Design the arm that turns a micro servo's rotation into a push on a wire. Use the output axis as origin and the lowest plane the arm may reach as Z 0, in mm.

The output shaft carries a 16-tooth serration, 3.0 over its tips and 2.6 over its roots, from Z 0 to 3.0. A 1.4 screw with a 4.0 flange goes into its end from above and can use up 0.6 of its length before the shaft. Pushrods of 0.8 wire hook in at radii of 4.6 and 6.4, and must turn freely.

A raised pad on the case comes up to Z 0 between radii of 3.3 and 6.0, and the arm with its wire sweeps over it. Room ends at Z 6.8, screw head included.

Stall torque is 19.6 mN m: 3.1 N at the outer wire, 4.3 N at the inner. Make it for 500,000 servos a year, one each.

The wire has to swing over the pad, so the arm sits at the top of the hub. It is 1.4 mm thick with its underside at Z 2.2, which leaves that much for the bent wire end.

The hub is 5.4 mm across and 3.6 high. Its serration is 3.0 mm deep, with 0.01 mm of play a side and a chamfered mouth. The 0.6 mm web above it rests on the shaft's end and is clamped by the screw through a 1.55 mm hole.

The arm tapers from 3.4 to 2.8 mm. At the hub's edge the outer load gives 3.1 x 3.7 / (1.4 x 3.14² / 6) = 5 MPa, so stiffness and room round the holes set its width. The holes are 0.9 mm, and 0.78 mm of material remains beyond the outer one.

I mould it in acetal, which lets steel wire turn in it with little wear. A 0.4 mm fillet eases the corner under the arm.

The part in OpenSCAD (millimetres):

```openscad
/* Horn. */

$fn = 96;

EDGE_R = 0.2;
LEAD_IN = 0.2;
HORN_CLEAR = 1.55;
SPLINE_D = 3.0;
SPLINE_ROOT = 2.6;
SPLINE_TEETH = 16;
SPLINE_L = 3.0;
SPLINE_PLAY = 0.01;
HORN_D = 5.4;
HORN_H = 3.6;
HORN_R = 0.85;
HORN_FOOT_R = 0.4;
ARM_L = 7.7;
ARM_ROOT_W = 3.4;
ARM_TIP_W = 2.8;
ARM_T = 1.4;
LINK_HOLES = [4.6, 6.4];
LINK_D = 0.9;
eps = 0.01;

function polar(radius, degrees) = radius * [cos(degrees), sin(degrees)];

// The output spline.
module serration(play = 0) {
    step = 360 / SPLINE_TEETH;
    tooth = [[SPLINE_ROOT, -0.38], [SPLINE_D, -0.12], [SPLINE_D, 0.12], [SPLINE_ROOT, 0.38]];
    polygon([for (k = [0 : SPLINE_TEETH - 1], p = tooth)
        polar(p[0] / 2 + play, (k + p[1]) * step)]);
}

// A disc with a rounded top edge.
module puck(r, h) {
    rotate_extrude()
        hull() {
            square([r, h - EDGE_R]);
            square([r - EDGE_R, h]);
            translate([r - EDGE_R, h - EDGE_R]) circle(EDGE_R);
        }
}

tip = ARM_L - ARM_TIP_W / 2;
taper = atan((ARM_ROOT_W - ARM_TIP_W) / 2 / tip);

// The tapered arm, with a fillet under its root.
module arm() {
    blank_t = ARM_T + HORN_FOOT_R;
    difference() {
        translate([0, 0, HORN_H - blank_t])
            hull() {
                puck(ARM_ROOT_W / 2 * cos(taper), blank_t);
                translate([0, tip - ARM_TIP_W / 2 * tan(taper), 0])
                    puck(ARM_TIP_W / 2 / cos(taper), blank_t);
            }
        // clearance below the arm, rounded where it meets the hub
        rotate_extrude()
            offset(r = HORN_FOOT_R)
                translate([HORN_D / 2 + HORN_FOOT_R, 0])
                    square([ARM_L - HORN_D / 2, HORN_H - blank_t]);
    }
}

module hub() {
    rotate_extrude()
        hull() {
            square([HORN_D / 2 - HORN_R, HORN_H]);
            translate([HORN_D / 2 - HORN_R, HORN_H - HORN_R]) circle(HORN_R);
            translate([HORN_D / 2 - HORN_FOOT_R, HORN_FOOT_R]) circle(HORN_FOOT_R);
        }
}

module horn() {
    difference() {
        union() {
            hub();
            arm();
        }
        translate([0, 0, -eps])
            linear_extrude(SPLINE_L + eps) serration(SPLINE_PLAY);
        translate([0, 0, -eps])
            cylinder(h = 2 * LEAD_IN + eps, r1 = SPLINE_D / 2 + LEAD_IN + eps, r2 = SPLINE_ROOT / 2);
        translate([0, 0, -eps])
            cylinder(h = HORN_H + 2 * eps, d = HORN_CLEAR);
        for (reach = LINK_HOLES)
            translate([0, reach, -eps])
                cylinder(h = HORN_H + 2 * eps, d = LINK_D);
    }
}

horn();
```
